Small gear wanted for a robot arm's screw jack: it sits on the motor and turns the gear round the ball nut.

All lengths are from the motor's face. The shaft is 10 mm, ends at 38 mm and carries a 3 x 3 key from 27 to 37. The nut's gear has 56 teeth of module 1 between 27 and 37 mm, on an axis 46 mm away. The chamber round your part has a radius of 21 mm and runs from 19 to 39 mm.

Motor torque is 1.3 N m, double that at peak, in both directions with frequent reversals. The chamber is closed and greased. We use four a year.

With centres of 46 mm and 56 teeth opposite, the pinion has 2 x 46 - 56 = 36 teeth. Its tip diameter is 38 mm, 2 mm clear of the chamber all round.

Loads are light. The peak of 2.6 N m puts 2.6 / 0.018 = 144 N on a tooth, and over a 10 mm mesh that bends its root with about 40 MPa. Plain C45 does without hardening. The gear is turned from bar, broached for the key and hobbed.

It is 12 mm long, from 26 to 38, and overlaps its partner by 1 mm at each end. Small errors along the shaft then don't shorten the mesh.

There is no hub: the key fits within the toothed length and bears about 60 MPa at peak. The plain 10 mm bore is bonded to the shaft, which holds it endways and takes up play when the motor reverses.

The part in build123d (millimetres):

```python
"""Jack pinion. z = 0 is its end toward the motor, 26 from the motor's face."""

import math
from functools import cache
from build123d import *

EDGE = 0.5  # lead-in of bores, spigots and shaft ends
KEYS = {10: (3, 3, 1.8), 14: (5, 5, 3), 15: (5, 5, 3), 25: (8, 7, 4)}  # DIN 6885: width, height, depth in the shaft
KEY_ROOM = 0.3  # over a key's back
PRESSURE_ANGLE, BACKLASH = 20, 0.1
THROUGH = 400
JACK_MODULE, JACK_TEETH, JACK_FACE = 1, (56, 36), 10
JACK_MOTOR_SHAFT = 10
Z = Vector(0, 0, 1)
DOWN = (Align.CENTER, Align.CENTER, Align.MAX)
BOTH = (-1, 1)


def polar(radius, degrees):
    return radius * math.cos(math.radians(degrees)), radius * math.sin(math.radians(degrees))


def facing(points, out):
    return [Plane(point, z_dir=out).location for point in points]


def drill(points, out, d, depth=THROUGH):
    """Holes into the face that looks toward out."""
    with Locations(*facing(points, out)):
        Cylinder(d / 2, depth, align=DOWN, mode=Mode.SUBTRACT)


def seat(points, out, d, depth=THROUGH):
    """A bore that fits, with its lead-in."""
    drill(points, out, d, depth)
    with Locations(*facing(points, out)):
        Cone(d / 2, d / 2 + EDGE, EDGE, align=DOWN, mode=Mode.SUBTRACT)


def keyway_reach(d):
    _, height, sunk = KEYS[d]
    return d / 2 + height - sunk + KEY_ROOM


def hub_keyway(d):
    Box(keyway_reach(d), KEYS[d][0], THROUGH, align=(Align.MIN, Align.CENTER, Align.CENTER), mode=Mode.SUBTRACT)


def half_section(*points):
    """Section of a turned piece through (radius, z). Outer corners are broken by EDGE, or by a third number."""
    turn = lambda a, b, c: (b - a).cross(c - b).Z
    spots = [Vector(*p[:2]) for p in points]
    sense = sum(turn(Vector(), a, b) for a, b in zip(spots, spots[1:] + spots[:1]))
    outline = []
    for k, point in enumerate(points):
        a, b, c = spots[k - 1], spots[k], spots[(k + 1) % len(spots)]
        size = point[2] if len(point) > 2 else EDGE
        broken = size and b.X > 0 and turn(a, b, c) * sense > 0
        outline += [b + (a - b).normalized() * size, b + (c - b).normalized() * size] if broken else [b]
    with BuildSketch(Plane.XZ) as section:
        Polygon(*[(p.X, p.Y) for p in outline], align=None)
    return section.sketch


def gear_outline(module, count, z):
    """Involute teeth, one of them on +x."""
    alpha, pitch = math.radians(PRESSURE_ANGLE), module * count / 2
    base, tip, root = pitch * math.cos(alpha), pitch + module, pitch - 1.25 * module
    involute = lambda angle: math.tan(angle) - angle
    half = lambda r: math.degrees((math.pi * module / 2 - BACKLASH) / (2 * pitch) + involute(alpha) - involute(math.acos(min(base / r, 1))))
    radii = [root] * (root < base) + [max(root, base), pitch, tip]
    with BuildSketch(Plane.XY.offset(z)) as outline:
        with BuildLine():
            for k in range(count):
                middle = 360 * k / count
                rising, falling = ([polar(r, middle + side * half(r)) for r in radii] for side in BOTH)
                for flank in (rising, falling):
                    ThreePointArc(flank[-3:])
                    if root < base:
                        Line(flank[:2])
                Line(rising[-1], falling[-1])
                Line(falling[0], polar(root, middle + 360 / count - half(root)))
        make_face()
    return outline.sketch


def keyed_gear(module, count, face, hub, length, bore):
    """A spur gear with its teeth from z = 0 to face, and its hub on to length."""
    with BuildPart() as gear:
        extrude(gear_outline(module, count, 0), face)
        if length > face:
            revolve(half_section((0, face), (hub / 2, face, 0), (hub / 2, length), (0, length)))
        seat([(0, 0, length)], Z, bore)
        seat([(0, 0, 0)], -Z, bore, 1)
        hub_keyway(bore)
    return gear.part


@cache
def make_jack_pinion():
    return keyed_gear(JACK_MODULE, JACK_TEETH[1], JACK_FACE + 2, 0, JACK_FACE + 2, JACK_MOTOR_SHAFT)


result = make_jack_pinion()
```
